- Opening rear lid of a pool cleaner. It covers the filter and forms the top and sides of a water duct to a rear outlet.
- Datum: middle plane, y forward, z up from the ground. Deck: z = 246.5 - 0.072y, 2.6 mm thick, open over the filter from y = -138: 234 mm wide to y = 22, then 124 mm wide to y = 64.6.
- Hinge axis y = -180.4, z = 236: 3 mm pins reach from x = ±63.4 to ±67, in a notch 135.6 mm wide. Opens 105° and must stop there.
- For the stops, the casing has a slot at x = ±42.2, 4.6 mm wide at the deck, from the notch forward to y = -158, and a ledge 8 mm wide under the hinge axis, top z = 235.
- A fixed lid borders it along y = 40, then from (±62, 40) to (±52, 98).
- Latch foot: top z = 276.7, screws at (±16, 50). Its button is 56 mm wide, from y = 76 forward.
- Duct floor plate: seats z = 255 at (±54, -5) and (±54, -100); top z = 230.5. Its ramp, 90 mm wide, rises from y = -92 to z = 258.2 at y = -134, and ends at y = -142, z = 258.5.
- Filter springs push up 26 N at y = -56; the latch holds at y = 65.
- A 12 mm finger must not enter the outlet. Sun.
- 40,000 a year.

ASA keeps its colour and toughness in sun. The lid is an injection-moulded 2.5 mm shell, with a slide for each hinge knuckle.

- From the springs, the latch sees only 26 x 124/245 = 13 N, since it sits twice as far from the hinge as the springs do.
- Two ribs at x = ±42 form the duct's sides and stiffen the lid.
- Each rib ends in a heel. At 105° the heel meets the underside of the deck, while a toe stands on the casing and takes load off the 3 mm pins.
- The outlet is 80 x 43 mm and tilts 22° to the rear. Its honeycomb has 2 mm webs at 13.6 mm pitch, which leaves openings under 12 mm.
- Six bosses take 4 mm screws for the latch and the duct's floor plate.
- The edges along the fixed lid lie above the hinge axis, so they move back from it as they rise, and the lid swings clear.

The part in build123d (millimetres):

```python
"""Filter lid."""

import math
from bisect import bisect
from functools import cache
from build123d import *

WALL = 2.6
DRAFT = 0.6  # degrees, on faces along a pull unless a call gives its own
PILOT = 0.8  # of a thread-forming screw's diameter
BOSS = {3: 6.4, 4: 7.6, 5: 9}
CASING_ROWS = [(80, 186, 198, -207), (110, 184.5, 195, -205), (140, 181, 189, -202), (170, 175, 181, -198),
               (200, 167, 171, -192), (230, 157.5, 159, -185), (260, 147, 146, -177), (290, 135, 131, -167)]
CASING_PLAN = [(0, -1), (0.25, -0.992), (0.48, -0.969), (0.68, -0.928), (0.82, -0.866), (0.91, -0.765), (0.96, -0.61), (0.988, -0.35), (1, 0),
               (0.99, 0.24), (0.958, 0.46), (0.895, 0.65), (0.79, 0.795), (0.63, 0.895), (0.43, 0.957), (0.22, 0.99), (0, 1)]
WAIST = -10
DECK_Z, DECK_FALL = 246.5, 0.072
CELL, CELL_WALL = 13.6, 2  # honeycomb pitch
LID_X = [0, 22, 38, 48, 58, 72, 90, 110, 130, 150, 170]
LID_ROWS = {
    -196: [-4, -4, -4, -4, -3, -2, 0, 2, 3, 3, 3],
    -178: [3, 3, 3, 3, 3, 3, 3, 3, 3, 3, 3],
    -165: [10.5, 10.5, 10, 8.5, 5, 3, 3, 3, 3, 3, 3],
    -150: [19, 19, 18.5, 15, 7, 4, 3.5, 3, 3, 3, 3],
    -135: [27, 26.5, 26, 19, 9, 5, 4.5, 4, 3, 3, 3],
    -120: [33, 32.5, 31.5, 22, 11.5, 6.5, 5.5, 5, 4, 3, 3],
    -103: [30, 29.5, 28.5, 22, 13.5, 8, 6.5, 6, 4.5, 3, 3],
    -85: [31.5, 31, 29.5, 25, 17, 10.5, 8, 7, 5.5, 3, 3],
    -40: [37, 36.5, 35, 31.5, 25, 17, 12, 9.5, 7.5, 3.5, 3],
    10: [42.5, 42, 41, 38, 33, 24, 17, 13, 10, 3.5, 3],
    38: [45.5, 45, 44, 42, 38, 30, 24, 18, 12, 3.5, 3],
    62: [47.5, 47, 46.5, 45.5, 44.5, 40, 34.5, 26, 14, 3.5, 3],
    80: [48.5, 48, 47.5, 46.5, 45, 40, 34.5, 25, 12, 3, 3],
    97: [47, 46.5, 45.5, 44.5, 43, 37, 30, 20, 7, 3, 3],
    110: [20, 20, 20, 20, 20, 19.5, 17, 12, 3.5, 3, 3],
    125: [10, 10, 10, 10, 10, 9.5, 8, 4.5, 3, 3, 3],
    140: [5.5, 5.5, 5.5, 5.5, 5.5, 5.5, 4, 3, 3, 3, 3],
    155: [4, 4, 4, 3.5, 3.5, 3, 3, 3, 3, 3, 3],
    180: [3, 3, 3, 3, 3, 3, 3, 3, 3, 3, 3]}
LID_WALL = 2.5
LID_INSET = 5.5
LID_EDGE = 3.5
SEAM = [(200, -230), (200, 40), (62, 40, 12), (52, 98, 10)]  # right half of the filter lid
TAB_W = 133.6
TAB_LOW = 236.5
TAB_CORNER = 240.3
TOE_R = 0.9
HINGE = (-180.4, 236)
HINGE_PIN = 3
KNUCKLE = 3
LID_SWING = 105
HEEL_X, HEEL_W, HEEL_REAR, HEEL_FRONT, HEEL_REACH = 42.2, 4.4, -176.6, -159, -153.5  # the lid's two stops
OUTLET = [(40, -167, 7), (40, -124, 7)]  # right half
OUTLET_Z, OUTLET_SLOPE, OUTLET_THICK = 272.5, 22, 4
LATCH_W, LATCH_REAR, LATCH_Z = 56, 76, 275.5
LATCH_SCREW, PLATE_SCREWS, PLATE_Z, PLATE_TOWER, CHANNEL = (16, 50), [(54, -5), (54, -100)], 228.3, 255, 42
PLATE_T, CHANNEL_END, RAMP = 2.2, 36.1, [(-92, 230.5), (-134, 258.2), (-142, 258.5)]
X, Y, Z = Vector(1, 0, 0), Vector(0, 1, 0), Vector(0, 0, 1)
PLANES = {"x": (Plane.YZ, 1), "y": (Plane.XZ, -1), "z": (Plane.XY, 1)}


def lean(height, angle=DRAFT):
    return height * math.tan(math.radians(angle))


def polar(radius, angle, centre=(0, 0)):
    return centre[0] + radius * math.cos(math.radians(angle)), centre[1] + radius * math.sin(math.radians(angle))


def rect(u0, u1, v0, v1, r=0):
    return [(u0, v0, r), (u1, v0, r), (u1, v1, r), (u0, v1, r)]


def oblong(width, height, r=0, centre=(0, 0)):
    return rect(centre[0] - width / 2, centre[0] + width / 2, centre[1] - height / 2, centre[1] + height / 2, r)


def hexagon(flats, centre=(0, 0)):
    return [polar(flats / math.sqrt(3), 60 * k, centre) for k in range(6)]


def whole(half):
    """An outline from its right half."""
    return half + [(-p[0], *p[1:]) for p in reversed(half) if p[0]]


def turned(points, angle, centre=(0, 0)):
    return [(*polar(math.hypot(p[0], p[1]), angle + math.degrees(math.atan2(p[1], p[0])), centre), *p[2:]) for p in points]


def sketch(points, inset=0, plane=Plane.XY):
    """A face through corners (u, v) or (u, v, radius), drawn in by inset all round."""
    if sum(a[0] * b[1] - a[1] * b[0] for a, b in zip(points, points[1:] + points[:1])) < 0:
        points = points[::-1]
    corners, bends = [Vector(p[0], p[1]) for p in points], []
    for k, corner in enumerate(corners):
        come, go = (corner - corners[k - 1]).normalized(), (corners[(k + 1) % len(corners)] - corner).normalized()
        turn = math.atan2(come.cross(go).Z, come.dot(go))
        corner += Z.cross(come + go) * (inset / (1 + come.dot(go)))
        radius = max(points[k][2] - inset * math.copysign(1, turn), 0.5) if points[k][2:] and points[k][2] else 0
        reach = radius * math.tan(abs(turn) / 2)
        bends.append((corner - come * reach, corner + (go - come).normalized() * radius * (1 / math.cos(turn / 2) - 1) if radius else None, corner + go * reach))
    edges = []
    for bend, following in zip(bends, bends[1:] + bends[:1]):
        if bend[1] is not None:
            edges.append(Edge.make_three_point_arc(*bend))
        if (following[0] - bend[2]).length > 1e-5:
            edges.append(Edge.make_line(bend[2], following[0]))
    return Face(Wire(edges)).moved(plane.location)


def section(points):
    """A half section (radius, z) to revolve about z."""
    return sketch(points, plane=Plane.XZ)


def along(axis, solid, start, end):
    plane, way = PLANES[axis]
    return (solid if (end - start) * way > 0 else solid.mirror(Plane.XY)).moved(plane.offset(start * way).location)


def prism(axis, points, start, end, draft=DRAFT, inset=0):
    """An outline drawn at start, which narrows by the draft toward end. Outlines are (y, z) along x, (x, z) along y, (x, y) along z."""
    face, run = sketch(points, inset), Z * abs(end - start)
    return along(axis, Solid.extrude_taper(face, run, draft) if draft else Solid.extrude(face, run), start, end)


def spun(axis, centre, profile, start=0, way=1):
    """A half section (radius, distance from start), revolved about a line through centre."""
    return along(axis, Solid.revolve(section(profile), 360, Axis.Z).moved(Pos(*centre)), start, start + way)


def peg(axis, centre, start, end, d, draft=DRAFT):
    """A round of d at start, which narrows toward end."""
    length = abs(end - start)
    return spun(axis, centre, [(0, 0), (d / 2, 0), (d / 2 - lean(length, draft), length), (0, length)], start, end - start)


def boss(axis, centre, tip, root, screw):
    return peg(axis, centre, tip, root, BOSS[screw], -DRAFT)


def pilot(axis, centre, mouth, bottom, screw, share=PILOT):
    """The cored hole for a thread-forming screw, with its lead-in."""
    r, depth = share * screw / 2, abs(bottom - mouth)
    return spun(axis, centre, [(0, -0.2), (r + 0.7, -0.2), (r, 0.5), (r - lean(depth - 0.5), depth), (0, depth)], mouth, bottom - mouth)


def slab(x0, x1, y0, y1, z0, z1):
    return Solid.make_box(x1 - x0, y1 - y0, z1 - z0, Plane((x0, y0, z0)))


def both(*solids):
    """The features and their mirror images on the left."""
    return [*solids, *(s.mirror(Plane.YZ) for s in solids)]


def pairs(*points):
    return [(side * p[0], *p[1:]) for p in points for side in (1, -1)]


def ease(stations, values, at):
    """A smooth curve through the values that never overshoots them."""
    k = min(max(bisect(stations, at) - 1, 0), len(stations) - 2)
    rate = lambda i: (values[i + 1] - values[i]) / (stations[i + 1] - stations[i]) if 0 <= i < len(values) - 1 else 0
    slope = lambda i: 2 * rate(i - 1) * rate(i) / (rate(i - 1) + rate(i)) if rate(i - 1) * rate(i) > 0 else 0
    h = stations[k + 1] - stations[k]
    t = (at - stations[k]) / h
    return (1 + 2 * t) * (1 - t) ** 2 * values[k] + t * (1 - t) ** 2 * h * slope(k) + t * t * (3 - 2 * t) * values[k + 1] + t * t * (t - 1) * h * slope(k + 1)


def closed(curve, *corners):
    """A section made of a curve and straight lines back to its start."""
    stops = [curve @ 1, *map(Vector, corners), curve @ 0]
    return Wire([curve, *(Edge.make_line(a, b) for a, b in zip(stops, stops[1:]))])


def honeycomb(u0, u1, v0, v1, centre):
    """Hexagonal cells whose middles lie within the bounds."""
    middles = [(centre[0] + i * CELL * math.sqrt(3) / 2, centre[1] + (j + i % 2 / 2) * CELL) for i in range(-4, 5) for j in range(-3, 4)]
    return [hexagon(CELL - CELL_WALL, m) for m in middles if u0 < m[0] < u1 and v0 < m[1] < v1]


@cache
def hull(inset=0.0, side_inset=None):
    """The casing's outer body, drawn in by inset."""
    ring, wires = whole(CASING_PLAN), []
    steps = [0]
    for a, b in zip(ring, ring[1:] + ring[:1]):
        steps.append(steps[-1] + math.dist(a, b))
    sides = inset if side_inset is None else side_inset
    for z, half, front, rear in CASING_ROWS:
        points = [(u * (half - sides), WAIST + v * (front - (inset + sides) / 2 - WAIST if v > 0 else WAIST - rear - inset), z) for u, v in ring]
        wires.append(Wire([Edge.make_spline(points, periodic=True, parameters=steps)]))
    return Solid.make_loft(wires)


def deck_z(y):
    return DECK_Z - DECK_FALL * y


def under_deck(lift=0.0):
    return prism("x", [(-260, deck_z(-260) + lift), (260, deck_z(260) + lift), (260, -60), (-260, -60)], -260, 260, 0)


def lid_z(x, y):
    return deck_z(y) + ease(list(LID_ROWS), lid_column(abs(x)), y)


@cache
def lid_column(x):
    return [ease(LID_X, row, x) for row in LID_ROWS.values()]


@cache
def crown(depth=0.0):
    """All that lies under the lids' top, or depth under it."""
    ball = [(0, 0, 1)] + [(*polar(math.sin(t), a), math.cos(t)) for t in (0.35, 0.7) for a in range(0, 360, 45)]
    height = lambda x, y: min(lid_z(x + a * depth, y + b * depth) - c * depth for a, b, c in ball) if depth > 0 else lid_z(x, y) - depth
    half, low = [12, 22, 30, 36, 42, 48, 54, 60, 68, 78, 90, 104, 118, 132, 146, 162], 200 - depth
    across = [-x for x in half[::-1]] + [0] + half
    return Solid.make_loft([closed(Edge.make_spline([(x, y, height(x, y)) for x in across], parameters=across), (across[-1], y, low), (across[0], y, low))
                            for y in range(-192, 177, 8)])


def lid_shell(room):
    """Both lids as one, round the room that is left under the crown."""
    shell = (crown() - (room & hull(0.3 + LID_WALL, LID_INSET + LID_WALL))) & hull(0.3, LID_INSET)
    return shell.fillet(LID_EDGE, shell.faces().filter_by(lambda face: face.center().Z > DECK_Z + 20).sort_by(SortBy.AREA)[-1].outer_wire().edges())


def outlet_plane(lift=0.0):
    """The top of the rear outlet's honeycomb."""
    middle = (OUTLET[0][1] + OUTLET[1][1]) / 2
    return Plane((0, middle, OUTLET_Z + lift), x_dir=X, z_dir=Z.rotate(Axis.X, OUTLET_SLOPE))


def over(plane):
    return slab(-120, 120, -120, 120, 0, 80).moved(plane.location)


def over_tab_edge(lift=0.0):
    edge = Edge.make_three_point_arc((-TAB_W / 2, -210, TAB_CORNER + lift), (0, -210, TAB_LOW + lift), (TAB_W / 2, -210, TAB_CORNER + lift))
    return Solid.extrude(Face(closed(edge, (TAB_W / 2 + lean(35), -210, 275), (-TAB_W / 2 - lean(35), -210, 275))), Y * 42)


def filter_lid_plan():
    return prism("z", whole(SEAM), 200, 320, inset=-0.5)


def latch_notch():
    return prism("z", rect(-LATCH_W / 2, LATCH_W / 2, LATCH_REAR, 120, 3), 270, 310, 0, -0.5)


def heel_width():
    return prism("z", oblong(HEEL_W + 0.3, 120, 0, (HEEL_X, -165)), 290, 200)


def lid_ribs():
    """The sides of the duct to the rear outlet. Each ends in a heel, which meets the underside of the deck when the lid is open,
    and a toe, which then stands on the casing and spares the hinge pin."""
    stop = turned([(y - HINGE[0], deck_z(y) - WALL - HINGE[1]) for y in (HEEL_REACH, -182)], -LID_SWING, HINGE)
    over_deck = lambda y: (y, deck_z(y) + 0.4)
    toe = [(HINGE[0] + 0.9, HINGE[1] + 3.6), (HINGE[0] - 1.35, HINGE[1] - TOE_R, TOE_R), (HEEL_REAR, HINGE[1] - TOE_R)]
    heel = [*toe, (HEEL_REAR + 0.6, stop[0][1]), *stop, over_deck(HEEL_FRONT), over_deck(-146), (-146, 290), (-171, 290), (-174, 258)]
    side = [over_deck(-147), over_deck(RAMP[-1][0] - 0.5), (RAMP[-1][0] - 0.4, RAMP[-1][1] + 0.1), *((y, z + 0.1) for y, z in RAMP[-2::-1]), (40, PLATE_Z + PLATE_T + 0.1), (40, 295), (-147, 295)]
    return both(prism("x", heel, 30, 55, 0) & heel_width(),
                prism("x", side, 30, 55, 0) & prism("z", rect(CHANNEL - 1.4, CHANNEL + 1.4, -150, CHANNEL_END), 295, 225))


surround = prism("z", whole(OUTLET), 300, 250, 2, -2.8) & over(outlet_plane(-OUTLET_THICK))
mouth = prism("z", whole(OUTLET), 300, 250, 2, -0.4)
middle = outlet_plane().origin.Y
field = prism("z", whole([(34.5, -166), (38.2, -161.5), (38.2, -129.5), (34.5, -125)]), 290, 250, 0.8)
cells = [prism("z", cell, 284, 250, 0.8, -0.15) & field for cell in honeycomb(-41, 41, middle - 22, middle + 22, (0, middle + 1))]
outlet = surround - (mouth & over(outlet_plane())).fuse(*cells)
bosses = [boss("z", at, tip, 300, 4) - pilot("z", at, tip, lid_z(*at) - 3.8, 4)
          for places, tip in ((PLATE_SCREWS, PLATE_TOWER), ([LATCH_SCREW], LATCH_Z + 1.2)) for at in pairs(*places)]
knuckle = [(HINGE[0] - KNUCKLE, HINGE[1] - KNUCKLE, KNUCKLE - 0.1), (HINGE[0] + KNUCKLE, HINGE[1] - KNUCKLE, KNUCKLE - 0.1), (HINGE[0] + KNUCKLE, HINGE[1] + 1),
           (HINGE[0] + KNUCKLE + 2, TAB_CORNER + 1.5), (HINGE[0] + 3, TAB_CORNER + 1.5), (HINGE[0] - KNUCKLE, HINGE[1] + 1.8)]
rib = [(HINGE[0] + 2.2, HINGE[1] - 2), (HINGE[0] + 9.6, TAB_CORNER + 2, 4), (HINGE[0] + 11.4, 260.4), (HINGE[0] + 10, 260.4), (HINGE[0] + 3.6, TAB_CORNER + 1), (HINGE[0] + 2.2, TAB_CORNER - 1)]
with BuildPart() as lid:
    add(lid_shell(crown(LID_WALL).fuse(mouth).cut(outlet, *bosses, *lid_ribs())))
    add(filter_lid_plan() - under_deck(0.4).cut(over_tab_edge(), *lid_ribs()) - latch_notch(), mode=Mode.INTERSECT)
    add(both(prism("x", knuckle, TAB_W / 2 - 3.1, TAB_W / 2 - 0.1, 0) - peg("x", HINGE, 62, 70, HINGE_PIN + 0.25, 0)))
    add(both(prism("x", rib, 60, 70, 0) & prism("z", rect(TAB_W / 2 - 3.1, TAB_W / 2 - 0.1, -190, -160), 261, 232)))

result = lid.part
```
